- This is the lower of two parallel links that let a robot's squeegee rise and fall behind its swivel block.
- Datum: the front pin's axis, 68 mm above the floor, on the link's middle plane.
- Pins: 10 mm, 180 mm apart, with 49.2 mm between head and clip.
- The link straddles the block in front and the squeegee's mount behind. Both are 41.5 mm wide over their bush flanges. The block reaches 15 mm behind its pin and 18 mm below; the mount reaches 13 mm from its pin.
- Travel: from about 9° down to 10° up. Keep 15 mm off the floor.
- A spring runs alongside, 28 mm from the middle plane.
- Worst load: a caught squeegee tip twists the link sideways with 67 N m.
- Dirty water. Quantity: 60 a year.

The sideways twist decides the shape. Two flat bars would fold like a parallelogram, so a web has to join them. One channel bent from 3 mm S235 gives both sides and the web.

It is 48.4 mm wide outside, which fits the pins and clears the spring, and 42.4 mm inside. That leaves 0.9 mm of end play over the bush flanges.

The web lies underneath and is only 120 mm long. It starts 30 mm from each pin, so block and mount can turn through the whole travel without touching it. Towards the pins the sides narrow to rounded ears 22 mm high.

The 67 N m become 67,000 / 45.4 = 1.5 kN of push and pull in the two sides. Beside a 10 mm hole an ear has 12 x 3 mm of steel, so it sees about 41 MPa.

The blank is laser-cut and bent, and then the eyes are reamed in line, because bending would spoil their alignment. Powder coat follows, with the eyes plugged: a coat of 0.08 mm would narrow them by 0.16 mm and keep the pins out. The bare eyes are greased when the pins go in.

The model, in CadQuery:

```python
"""Squeegee link."""

import cadquery as cq

BRACKET_T = 3
PIN_D = 10
FORK_W = 48.4
LINK_L = 180


def fork(height):
    """The section of a channel that takes a pinned eye."""
    return (
        cq.Workplane("XZ")
        .moveTo(-FORK_W / 2, height)
        .lineTo(-FORK_W / 2, 2 * BRACKET_T)
        .tangentArcPoint((2 * BRACKET_T, -2 * BRACKET_T))
        .lineTo(FORK_W / 2 - 2 * BRACKET_T, 0)
        .tangentArcPoint((2 * BRACKET_T, 2 * BRACKET_T))
        .lineTo(FORK_W / 2, height)
        .lineTo(FORK_W / 2 - BRACKET_T, height)
        .lineTo(FORK_W / 2 - BRACKET_T, 2 * BRACKET_T)
        .tangentArcPoint((-BRACKET_T, -BRACKET_T))
        .lineTo(-FORK_W / 2 + 2 * BRACKET_T, BRACKET_T)
        .tangentArcPoint((-BRACKET_T, BRACKET_T))
        .lineTo(-FORK_W / 2 + BRACKET_T, height)
        .close()
    )


link = fork(29).extrude(LINK_L, both=True).translate((0, LINK_L / 2, -18))

# Side outline: round ends about the pins, with the web between them
side = (
    cq.Workplane("YZ")
    .center(LINK_L / 2, 0)
    .slot2D(LINK_L + 22, 22)
    .extrude(FORK_W, both=True)
)
web = (
    cq.Workplane("YZ")
    .center(LINK_L / 2, -11)
    .rect(LINK_L - 60, 20)
    .extrude(FORK_W, both=True)
)
link = link.intersect(side.union(web))

pins = (
    cq.Workplane("YZ")
    .pushPoints([(0, 0), (LINK_L, 0)])
    .circle(PIN_D / 2)
    .extrude(FORK_W, both=True)
)

result = link.cut(pins)
```
